A light sheet-metal flag shows the operator whether a breaker's spring is charged. It swings on this pivot, which stands out from a bracket. Distances are from the bracket's front face.

- Bracket: 2 mm steel sheet with a 6.1 mm hole. The pivot is fixed here for good, before plating, and its end stays flush with the back.
- Flag: 1.5 mm thick, with a 6.2 mm hole. Its near face must run 16.2 mm from the bracket, with no more than 0.3 mm of end play in all.
- The flag is put on after the bracket is mounted, and must come off again for service.
- Motion: 8° each way, once a cycle, for 10,000 cycles.
- Load: the flag's weight, under 0.5 N.
- 3,000 a year.

With hardly any load, the task is to hold the flag square and at the right distance. The pin is turned from S235, which welds well to the bracket.

A 6 mm tail, 2 mm long, fills the bracket's hole and ends flush. Next comes a collar 11 mm thick. Its broad shoulder sits flat on the thin sheet and keeps the pin square while it is welded. The collar is 16.1 mm long, so its far end spaces the flag without a separate sleeve.

The 6 mm journal beyond it carries the flag. A groove 4 mm in diameter takes a standard E-clip, which can be taken off for service. It starts 1.7 mm from the collar; with the 1.5 mm flag that leaves 0.2 mm of end play. The clip can shift another 0.05 mm in its groove, which makes 0.25 mm in all, within the 0.3 mm allowed. About 1.6 mm of pin beyond the groove backs the clip.

The model, in CadQuery:

```python
"""Flag pin."""

import cadquery as cq

PLAY = 0.2
FREE = 0.1
CLIP_PLAY = 0.05
E_CLIP = {5: (4, 9, 0.7), 6: (4, 9, 0.7), 8: (6, 12, 0.7), 10: (8, 16, 1), 12: (9, 18.5, 1.1)}  # DIN 6799 by shaft: groove, outside, thickness
CLIP_END = 2.6  # of the pin, beyond the flag when that lies against the collar
FLAG_T = 1.5
SWITCH_X = -162.2
SWITCH_WEB_T = 2
SPRING_FLAG_X = -144
FLAG_PIN_D = 6


def clip_groove(shaft, at):
    """The ring to cut for a DIN 6799 groove, upward of its place."""
    d, _, t = E_CLIP[shaft]
    return cq.Workplane("XY", origin=(0, 0, at)).circle(shaft).circle(d / 2).extrude(t + CLIP_PLAY)


shoulder = SPRING_FLAG_X - SWITCH_X - SWITCH_WEB_T - FREE
pin = (
    cq.Workplane("XY", origin=(0, 0, -SWITCH_WEB_T))
    .circle(FLAG_PIN_D / 2)
    .extrude(SWITCH_WEB_T + shoulder + FLAG_T + CLIP_END)
    .faces(">Z")
    .chamfer(0.4)
    .union(cq.Workplane("XY").circle(11 / 2).extrude(shoulder))
    .cut(clip_groove(FLAG_PIN_D, shoulder + FLAG_T + PLAY))
)

result = pin
```
